Seven rollers carry the pallet on a driverless vehicle. This part closes the plain end of a roller and holds its bearing; the axle stands still. The bearing's outer face is the datum.

- Tube: steel, 76 mm outside, 3 mm wall, its end 3 mm inward of the datum.
- Bearing: 20 x 47 x 14 mm, sealed; a spring pushes it inward with about 45 N.
- The axle, 20 mm thick, runs on through the roller.
- 1000 kg on five rollers gives about 1 kN at each end; allow 2 kN for an uneven pallet.
- Nothing may stand out beyond the datum or the tube's outside.
- 50 rpm, dusty air. 700 a year.

Here the outer ring turns with the roller while the load stays put, so a loose ring would creep. The seat is therefore 46.98 mm, 0.02 tight, and as deep as the bearing. Behind it a 4 mm thick shoulder with a 40 mm bore backs the outer ring against the spring, and stays clear of the inner ring and the axle.

A 69.8 mm spigot, 15 mm long, centres the hub in the tube's 70 mm bore. The 3 mm collar has the tube's own diameter, so the weld runs round a flush joint. Its bead stands out beyond the tube's outside, and must be ground flush before plating. More than 11 mm of steel lies between that weld and the bearing seat, which helps the seat to keep its size.

S235 welds without preheating, and 2 kN is little for these sections. The hub is turned in two chuckings, and plated with the finished roller. The bearing seat must be masked for this: a layer of only 0.01 mm would make it 0.04 mm tight instead of 0.02.

The model, in CadQuery:

```python
"""Roller hub."""

import cadquery as cq

SEAT_GRIP = 0.02
ROLLER_D = 76
ROLLER_WALL = 3
ROLLER_BEARING = (20, 47, 14)
COLLAR = 3
HUB_SPIGOT = 15
HUB_BORE = 40


def turned(*points):
    """Half the section of a round piece, from (diameter, z) corners."""
    return cq.Workplane("XZ").polyline([(d / 2, z) for d, z in points]).close()


def hub_section(collar_z):
    """From the collar over the spigot and back through the bearing seat."""
    spigot = ROLLER_D - 2 * ROLLER_WALL - 0.2
    far = collar_z + COLLAR + HUB_SPIGOT
    seat = ROLLER_BEARING[1] - SEAT_GRIP
    depth = ROLLER_BEARING[2]
    return [
        (ROLLER_D, collar_z + COLLAR),
        (spigot, collar_z + COLLAR),
        (spigot, far - 1),
        (spigot - 2, far),
        (HUB_BORE, far),
        (HUB_BORE, depth),
        (seat, depth),
        (seat, 0.6),
        (seat + 1.2, 0),
    ]


hub = turned((ROLLER_D - 1, 0), (ROLLER_D, 0.5), *hub_section(0)).revolve(360, (0, 0, 0), (0, 1, 0))

result = hub
```
